Hollow rod of a soap pump: joins head and piston and carries soap up to the outlet valve. Datum: top face of its upper stop, at rest; up positive.
- Upper stop: it meets a fixed ring, 12.1 to 13.5 mm, at 0. The cylinder round it is at least 14 mm.
- Piston: bore 7.8 mm, from −2.2 to −6.6 mm, pushed up by a spring of 9 mm inside diameter.
- Lower stop: after 11 mm of travel it meets a post, 6.1 to 8.1 mm across, whose top is at −24.6 mm.
- Head: socket 7.4 mm from +34.8 mm up to a shoulder at +37.6 mm, open to 6 mm above. Snap ring 7.6 mm, from +32.0 to +32.8 mm. Below it, the head's shank surrounds the rod down to +9.5 mm; its bore widens downwards from 8.2 mm at +31.0 mm to 8.6 mm at its end.
- Outlet valve: 4 mm glass ball; a pin in the head ends at +38.1 mm and should allow 1 to 2 mm of lift.
- Push 100 N, pull 58 N, once 270 N in assembly; 6 bar inside.
- 100,000 a year.

The rod is an 8 mm PP moulding whose bore narrows upwards from 5.2 to 4.4 mm with draft.

Its 13.2 mm flange is the upper stop. At 58 N, with a lever of 1.4 mm from the hub to the middle of the contact, the 1.2 mm flange bends at about 11 MPa. Below it, a 9.6 mm shoulder backs the piston. The 8 mm foot runs on 7 mm past the piston, to −13.6 mm, and meets the post after 11 mm.

At the top, sealing and holding are kept apart. The 7.6 mm tip is 0.2 mm tight in the head's socket, and the snap ring slides over it freely. A ramp then leads the ring over an 8 mm bead on thicker wall, into a groove 0.2 mm deep. The tip's end bears on the head's shoulder over 10.2 mm², so a 100 N push gives 10 MPa.

The ball lies on a cone with a 3 mm throat, between four ribs. Its centre is 3 mm below the tip, which leaves 1.5 mm of lift to the pin.

The part in FreeCAD (millimetres):

```python
"""Stem. Origin on top of its flange. The piston sits on its foot, the outlet ball in its top end.
The foot's end is the lower stop, and backs the stem while the head is pressed on."""

import FreeCAD as App
import Part
from FreeCAD import Vector
from math import radians, sin, tan

WALL, WEB, DRAFT, BORE_DRAFT = 1, 1.2, 1, 0.5  # walls, plates and draft angles
LAND = 2.8
LEAD = 0.3
RING = 0.2
CORNER = 0.3
STEM_D, STEM_L, STEM_BORE, STEM_FLANGE_D = 8, 37.6, 5.2, 13.2
TIP_D = 7.6
RAMP_L = 1.5
SEAT_D, FOOT_D, FOOT_L = 9.6, 8, 7  # the stem's shoulder for the piston, its foot, and the foot's length under the piston
PISTON_H = 4.4
OUTLET_BALL, OUTLET_ROOM, OUTLET_THROAT, OUTLET_DEPTH = 4, 5.8, 3, 3
SEAT_ANGLE, RIB_W, RIB_GAP = 30, 1, 0.2  # the balls' seats and guides

ORIGIN, X_AXIS, Z_AXIS = Vector(0, 0, 0), Vector(1, 0, 0), Vector(0, 0, 1)


def taper(length, angle=DRAFT):
    """What draft adds to a diameter over this length."""
    return 2 * length * tan(radians(angle))


def seat_z(ball, d):
    """Height of a valve cone's diameter d above the centre of the ball that lies in it."""
    return d / 2 / tan(radians(SEAT_ANGLE)) - ball / 2 / sin(radians(SEAT_ANGLE))


def section(*corners):
    """Half a section through the axis, from corners (diameter, z)."""
    points = [Vector(d / 2, 0, z) for d, z in corners]
    return Part.Face(Part.makePolygon(points + points[:1]))


def valve_room(ball, d, throat, top):
    """The room round a ball that lies at the origin: a throat, a cone, and four ribs that guide the ball."""
    cone, low = seat_z(ball, d), seat_z(ball, throat)
    room = section(
        (0, top), (d + taper(top - cone), top), (d, cone), (throat, low), (throat - taper(WALL), low - WALL), (0, low - WALL)
    ).revolve(ORIGIN, Z_AXIS, 360)
    start, side, inset = ball / 2 + RIB_GAP, RIB_W / 2, taper(top - low) / 2
    rib = Part.makeWedge(
        start, low, -side, -side + inset, start + inset,
        start + d, top, side, side - inset, start + d - inset,
    ).rotated(ORIGIN, X_AXIS, 90)
    return room.cut([rib.rotated(ORIGIN, Z_AXIS, angle) for angle in (45, 135, 225, 315)])


top, ball, piston, catch = STEM_L, STEM_L - OUTLET_DEPTH, -WEB - WALL - PISTON_H, STEM_L - LAND - RAMP_L - LEAD
foot, hub, seat = piston - FOOT_L, piston + PISTON_H, top - LAND
throat = ball + seat_z(OUTLET_BALL, OUTLET_THROAT) - WALL
throat_d, groove_d = STEM_BORE - taper(throat - foot, BORE_DRAFT), STEM_D - 2 * RING

stem = section(
    (0, foot), (FOOT_D - LEAD, foot), (FOOT_D - taper(PISTON_H, BORE_DRAFT), piston), (FOOT_D, hub), (SEAT_D, hub),  # foot and shoulder for the piston
    (SEAT_D + LEAD, -WEB), (STEM_FLANGE_D, -WEB), (STEM_FLANGE_D, 0), (STEM_D + taper(catch, BORE_DRAFT), 0),  # flange, the upper stop
    (STEM_D, catch - 2 * WALL), (groove_d, catch - WALL), (groove_d, catch - RING),  # groove for the head's ring
    (STEM_D, catch), (STEM_D, seat - RAMP_L),  # snap bead, on the thick wall
    (TIP_D, seat), (TIP_D, top - 2 * LEAD), (TIP_D - 2 * LEAD, top), (0, top),  # seat for the head, which the ring passes freely
).revolve(ORIGIN, Z_AXIS, 360)

# round the corners where the shoulder and the stem meet the flange
reach = SEAT_D / 2 + LEAD
corners = [
    edge for edge in stem.Edges
    if edge.BoundBox.XMax < reach and edge.BoundBox.ZMin > -WEB - 0.1 and edge.BoundBox.ZMax < 0.1
]
stem = stem.makeFillet(CORNER, corners)

bore = section((0, throat), (throat_d, throat), (STEM_BORE, foot), (0, foot)).revolve(ORIGIN, Z_AXIS, 360)
outlet = valve_room(OUTLET_BALL, OUTLET_ROOM, OUTLET_THROAT, OUTLET_DEPTH).translated(Vector(0, 0, ball))

result = stem.cut(bore).cut(outlet).removeSplitter()
Part.show(result)
```
